A sliding yoke holds the disc blade of a wire stripper and is moved by a depth screw. Heights are from the blade's axis.

- Guideways: in two uprights, 28 wide, 3 deep, floors 70 mm apart, with 6 mm corners at their lower ends. The yoke must land on those ends when they are at -9.
- Depth screw: 12 mm shoulder at +43, pushing down with 800 N over a 16 x 1.6 washer. Its 8 mm tip is 8.4 long and needs 0.4 of play. Below it are a 15 x 1 washer and an M5 cap screw, for lifting.
- Blade: 50 mm in diameter, on an arbor 20 in diameter. Arbor, bush flanges (16 mm), shims and end play fill 47 mm between thrust faces.
- Axle: 7.96 x 69 mm, fixed but removable.
- Room: the roller's rim comes up to -14.2; 25 mm free to front and rear.
- Number: 4000 a year.

An arch with two legs straddles the blade. Its ribs, pockets and boss would waste much bar, so it is gravity die cast in A356, parted on its mid-plane with 2° of draft, a 6 mm web and 4 mm ribs. Slides, thrust faces and holes are machined.

The runners are 27.9 wide and about 48 long, with 0.1 mm of play, and long enough to limit tilt. Their lower ends at -9 have 7 mm corners, so the flat part lands first.

The arch's top at +28 clears the blade by 3 mm. The bridge is sunk from both sides for the washers, leaving a 6.4 mm web. The metal beside the sinks, 13.5 x 14 mm, carries 400 N x 29 mm = 11.6 N m at about 26 MPa.

The legs are milled to 47 mm apart up to +11, past the arbor's ends. An M4 set screw in one leg holds the axle.

CAD program (FreeCAD, mm):

```python
"""Blade carrier."""

import math

import FreeCAD as App
import Part
from FreeCAD import Vector

INSIDE = 64
WAY_DEPTH = 3  # of each guideway
WAY_W, WAY_R, WAY_SPAN = 28, 6, INSIDE + 2 * WAY_DEPTH  # the carrier's guideways
BUSH_BORE = 8
CARRIER_TOP, CARRIER_R = 43, 10
CARRIER_T, CARRIER_FOOT = 30, 10
SLIDE_PLAY = 0.1
CARRIER_W, RUNNER_W, RUNNER_X = WAY_SPAN - SLIDE_PLAY, WAY_W - SLIDE_PLAY, 31  # machined slides
RUNNER_END, RUNNER_R = 9, WAY_R + 1  # their lower ends land on the ends of the guideways
ARCH_W, ARCH_TOP, ARCH_R = 43, 28, 16
RIB, BOSS_W, POCKET_W, POCKET_R = 4, 27, 64, 2
WEB, FLOOR_R, DRAFT, CARRIER_STOCK = 6, 1.2, 2, 1.5
LEG_GAP, PAD_TOP, THRUST_TOP = 47, 9, 11  # thrust faces for the bushes, on solid pads, milled up past the arbor's ends
AXLE_SCREW_X = 27.5
WASHER_T = 1.6
WASHER_SINK_D, TIP_HOLE, BRIDGE_WEB = 16.5, 8.5, 6.4


def drafted(arcs, z, height):
    """A solid that narrows with the draft from its profile at z.

    The profile runs counterclockwise through arcs (x, y, radius, start angle, end angle), joined by lines.
    """
    wires = []
    for level, inset in ((z, 0), (z + height, abs(height) * math.tan(math.radians(DRAFT)))):
        curves = []
        for x, y, radius, start, end in arcs:
            r = radius - inset if end > start else radius + inset  # clockwise arcs are hollow
            angles = [math.radians(a) for a in (start, (start + end) / 2, end)]
            curves.append([Vector(x + r * math.cos(a), y + r * math.sin(a), level) for a in angles])
        edges = []
        for points, following in zip(curves, curves[1:] + curves[:1]):
            edges.append(Part.Arc(*points).toShape())
            if points[2].distanceToPoint(following[0]) > 1e-6:
                edges.append(Part.LineSegment(points[2], following[0]).toShape())
        wires.append(Part.Wire(edges))
    return Part.makeLoft(wires, True, True)


def carrier_casting(stock=0):
    """The carrier as cast, parted on z = 0, with stock on its two slides. The blade's axis is X."""
    width = CARRIER_W + 2 * stock
    arch_x, arch_y = ARCH_W / 2 - ARCH_R, ARCH_TOP - ARCH_R
    foot_y = POCKET_R - CARRIER_FOOT
    foot_in, foot_out = ARCH_W / 2 + POCKET_R, width / 2 - POCKET_R
    top_r = CARRIER_R + stock
    top_x, top_y = width / 2 - top_r, CARRIER_TOP - top_r
    outline = [
        (-foot_out, foot_y, POCKET_R, 180, 270),
        (-foot_in, foot_y, POCKET_R, 270, 360),
        (-arch_x, arch_y, ARCH_R, 180, 90),
        (arch_x, arch_y, ARCH_R, 90, 0),
        (foot_in, foot_y, POCKET_R, 180, 270),
        (foot_out, foot_y, POCKET_R, 270, 360),
        (top_x, top_y, top_r, 0, 90),
        (-top_x, top_y, top_r, 90, 180),
    ]
    casting = drafted(outline, 0, CARRIER_T / 2)

    # the pocket's corner between the boss and the rib over the arch
    boss_x = BOSS_W / 2 + POCKET_R
    reach = ARCH_R + RIB + POCKET_R
    turn = math.degrees(math.acos((boss_x - arch_x) / reach))
    boss_y = arch_y + reach * math.sin(math.radians(turn))
    pocket_r = CARRIER_R - RIB
    outline = [
        (ARCH_W / 2 + RIB + POCKET_R, PAD_TOP + POCKET_R, POCKET_R, 180, 270),
        (POCKET_W / 2 - POCKET_R, PAD_TOP + POCKET_R, POCKET_R, 270, 360),
        (POCKET_W / 2 - pocket_r, CARRIER_TOP - RIB - pocket_r, pocket_r, 0, 90),
        (boss_x, CARRIER_TOP - RIB - POCKET_R, POCKET_R, 90, 180),
        (boss_x, boss_y, POCKET_R, 180, 180 + turn),
        (arch_x, arch_y, ARCH_R + RIB, turn, 0),
    ]
    pocket = drafted(outline, CARRIER_T / 2, (WEB - CARRIER_T) / 2)
    pocket = pocket.makeFillet(FLOOR_R, [e for e in pocket.Edges if e.CenterOfMass.z < WEB / 2 + 0.01])
    casting = casting.cut(pocket).cut(pocket.mirror(Vector(0, 0, 0), Vector(1, 0, 0)))
    return casting.fuse(casting.mirror(Vector(0, 0, 0), Vector(0, 0, 1))).removeSplitter()


carrier = carrier_casting(CARRIER_STOCK)
carrier = carrier.common(
    Part.makeBox(CARRIER_W, 4 * CARRIER_TOP, CARRIER_T, Vector(-CARRIER_W / 2, -2 * CARRIER_TOP, -CARRIER_T / 2))
)
for side in (-1, 1):
    x = RUNNER_X if side > 0 else -RUNNER_X - CARRIER_W / 2
    around = Part.makeBox(CARRIER_W / 2, 2 * CARRIER_TOP, 2 * CARRIER_T, Vector(x, -CARRIER_TOP, -CARRIER_T))
    runner = Part.makeBox(CARRIER_W / 2, 2 * CARRIER_TOP, RUNNER_W, Vector(x, -RUNNER_END, -RUNNER_W / 2))
    runner = runner.makeFillet(RUNNER_R, [e for e in runner.Edges if e.BoundBox.XLength > 1])
    carrier = carrier.cut(around.cut(runner))
carrier = carrier.cut(
    Part.makeBox(LEG_GAP, CARRIER_TOP, CARRIER_T, Vector(-LEG_GAP / 2, THRUST_TOP - CARRIER_TOP, -CARRIER_T / 2))
)
carrier = carrier.cut(Part.makeCylinder(BUSH_BORE / 2, 2 * CARRIER_W, Vector(-CARRIER_W, 0, 0), Vector(1, 0, 0)))

top, down = Vector(0, CARRIER_TOP, 0), Vector(0, -1, 0)
carrier = carrier.cut(Part.makeCylinder(TIP_HOLE / 2, CARRIER_TOP, top, down))
carrier = carrier.cut(Part.makeCylinder(WASHER_SINK_D / 2, WASHER_T, top, down))
carrier = carrier.cut(
    Part.makeCylinder(WASHER_SINK_D / 2, ARCH_TOP, Vector(0, CARRIER_TOP - WASHER_T - BRIDGE_WEB, 0), down)
)
carrier = carrier.cut(Part.makeCylinder(4 / 2, CARRIER_T, Vector(AXLE_SCREW_X, 0, -CARRIER_T)))

result = carrier.removeSplitter()
Part.show(result)
```
